A drone's camera pod tilts by hand from level to 30° upward. This part is the pod's floor and its half of the hinge. Positions are from the pivot, x forward, z up, in mm.

- The bracket's lug is 2.8 thick, rounded to a radius of 2.7 about an M2 screw. It comes up from below, and its heel meets the floor's underside, z −4.2, at full tilt.
- Friction must hold 20 N mm; a harder knock may turn the pod to a stop.
- Camera: 5 deep, 14 wide, 12 high; back at x −4.6, underside at z 3.8.
- Video transmitter: 2.9 deep, 13 wide, 15 high; back at x −9, underside at z 0.8. Its socket, 5 wide and 2.9 deep, hangs under it down to z −3.45, and the plug enters that from below. A heat sink, 0.8 thick and 12 wide, lies on the transmitter's back and runs down out of the pod, behind the floor.
- The hood is 15.2 wide inside, from x −10.1 to 6.1. Its 1.4 screws come from below at (4.1, ±5.7), into posts ending at z −3.
- Both modules get warm.
- 20,000 a year.

The hinge comes first, since it must hold by friction alone. Two cheeks, 1.54 mm thick, stand either side of the lug, and the M2 screw squeezes them onto it. With a friction coefficient of 0.3 and a mean radius of 2 mm, 17 N of clamping gives 20 N mm.

Those cheeks run on upward and carry the camera, so the pivot lies inside the pod and takes no room below it. A cross wall of 1.2 mm stands between camera and transmitter. Two short walls hold the transmitter up, clear of its plug.

The floor is 1.2 mm thick and 15 mm wide, and fits into the hood with 0.1 mm on each side. It has an opening for the plug, two notches in its edges for air, and two screw holes. At the rear it ends at x −8.6, 0.4 mm short of the heat sink, as room for what is left of the gate.

I mould it in PC-ABS, which is tough and bears the warmth. A blade of the core forms the gap between the cheeks, and two slides form their outer faces and the pivot hole.

The part in build123d (millimetres):

```python
"""Camera base. The pivot, from which the brief measures, lies here at x = 65.8, y = 0, z = 65.2."""

from functools import cache
from math import radians, tan
from build123d import *

WALL = 1.2
DRAFT = 1
RIB_DRAFT = 0.6
SHUT_OFF = 4  # lean of faces where the mould's halves close on each other
GATE_ROOM = 0.4  # for what is left of a gate
SMALL_CLEAR = 1.7
POD_FRONT = 73
POD_W = 17.4
POD_Z = 61
POD_EDGE = 2.5
POD_T = 1.1
LENS_Z = 75
POD_SCREW_X, POD_SCREW_Y = 69.9, 5.7
CAMERA_X = 61.2
CAMERA_BODY = (5, 14, 12)
VTX_X = 56.8
VTX_BODY = (2.9, 13, 15)
VTX_CRADLE_Y = 4.2
PIVOT_X = 65.8
PIVOT_Z = 65.2
LUG_T = 2.8
CHEEK_T = 1.6
KNUCKLE_R = 2.7
CHEEK_FRONT = 69
BOTTOM = (Align.CENTER, Align.CENTER, Align.MIN)


def lean(height, draft=DRAFT):
    return abs(height) * tan(radians(draft))


def level(z):
    return Plane.XY.offset(z)


def rod(d, z0, z1, mode=Mode.ADD):
    with Locations((0, 0, z0)):
        Cylinder(d / 2, z1 - z0, align=BOTTOM, mode=mode)


def block(size, z0, z1, at=(0, 0), draft=RIB_DRAFT, corner=0, turn=0):
    """A drafted block, of that size at z0 and narrowing toward z1."""
    with BuildPart() as part:
        for z, less in ((z0, 0), (z1, lean(z1 - z0, draft))):
            with BuildSketch(level(z)):
                with Locations(at):
                    if corner:
                        RectangleRounded(size[0] - 2 * less, size[1] - 2 * less, corner - less, rotation=turn)
                    else:
                        Rectangle(size[0] - 2 * less, size[1] - 2 * less, rotation=turn)
        loft(ruled=True)
    return part.part


def outline(points, plane=Plane.XZ):
    with BuildSketch(plane) as sketch:
        with BuildLine():
            Polyline(*points, close=True)
        make_face()
    return sketch.sketch


def pod_screws():
    return Locations((POD_SCREW_X, POD_SCREW_Y), (POD_SCREW_X, -POD_SCREW_Y))


CAMERA_Z = LENS_Z - CAMERA_BODY[2] / 2
VTX_Z = CAMERA_Z + CAMERA_BODY[2] - VTX_BODY[2]
VTX_FRONT = VTX_X + VTX_BODY[0]
BASE_REAR, FORK_W = VTX_X + GATE_ROOM, LUG_T + 2 * CHEEK_T


def fork_gap():
    """The room of the bracket's lug, up through the pod's floor; the cheeks touch the lug at its knuckle."""
    rear, top = CAMERA_X - 0.1, CAMERA_Z + 2
    return block((CHEEK_FRONT - rear, LUG_T + 2 * lean(PIVOT_Z + KNUCKLE_R - POD_Z, RIB_DRAFT)), POD_Z, top, ((CHEEK_FRONT + rear) / 2, 0))


def cheek_side():
    """The outline of the hinge's cheeks, from the floor's underside up to the camera's cradle."""
    top, back, face = POD_Z + WALL, CAMERA_X - 0.7, CAMERA_X + CAMERA_BODY[0] + 0.1
    front, lip = CHEEK_FRONT - 0.1, CAMERA_Z + 1.4
    return outline([(back, POD_Z), (front, POD_Z), (front, top), (front - lean(PIVOT_Z + 1 - top, SHUT_OFF), PIVOT_Z + 1), (face + 1, lip), (face + lean(lip - CAMERA_Z, SHUT_OFF), lip), (face, CAMERA_Z), (back, CAMERA_Z)])


@cache
def make_camera_base():
    """Floor of the pod. The cheeks of its hinge carry the camera, and their cross wall the transmitter."""
    top, gap = POD_Z + WALL, 2 * POD_T + 0.2
    wall, back = VTX_FRONT + 0.1, CAMERA_X - 0.2
    with BuildPart() as base:
        add(block((POD_FRONT - gap / 2 - BASE_REAR, POD_W - gap), POD_Z, top, ((POD_FRONT - gap / 2 + BASE_REAR) / 2, 0), 3, POD_EDGE - gap / 2))
        with BuildPart(mode=Mode.PRIVATE) as cheeks:
            extrude(cheek_side(), FORK_W, both=True)
            add(block((2 * POD_FRONT, FORK_W + 2 * lean(PIVOT_Z - KNUCKLE_R - top, RIB_DRAFT)), top, CAMERA_Z + 2), mode=Mode.INTERSECT)
        add(cheeks.part)
        add(block((back - wall, 2 * VTX_CRADLE_Y + WALL), top, CAMERA_Z + 2, ((back + wall) / 2, 0)))
        with GridLocations(0, 2 * VTX_CRADLE_Y, 1, 2):
            add(block((wall + 0.5 - BASE_REAR - 0.2, WALL), top, VTX_Z, ((wall + 0.5 + BASE_REAR + 0.2) / 2, 0)))
        add(fork_gap(), mode=Mode.SUBTRACT)
        with Locations((PIVOT_X, 0, PIVOT_Z)):
            Cylinder(1.05, POD_W, rotation=(90, 0, 0), mode=Mode.SUBTRACT)
        with pod_screws():
            rod(SMALL_CLEAR, POD_Z, top, Mode.SUBTRACT)
        # a way for the transmitter's socket, and vents
        with BuildSketch(level(POD_Z)):
            with Locations((wall, 0)):
                Rectangle(2 * VTX_BODY[0], 5.6, align=(Align.MAX, Align.CENTER))
            with Locations((CAMERA_X + 3, POD_W / 2 - 1.1), (CAMERA_X + 3, 1.1 - POD_W / 2)):
                RectangleRounded(5, 3.4, 0.6)
        extrude(amount=WALL, mode=Mode.SUBTRACT)
    return base.part


result = make_camera_base()
```
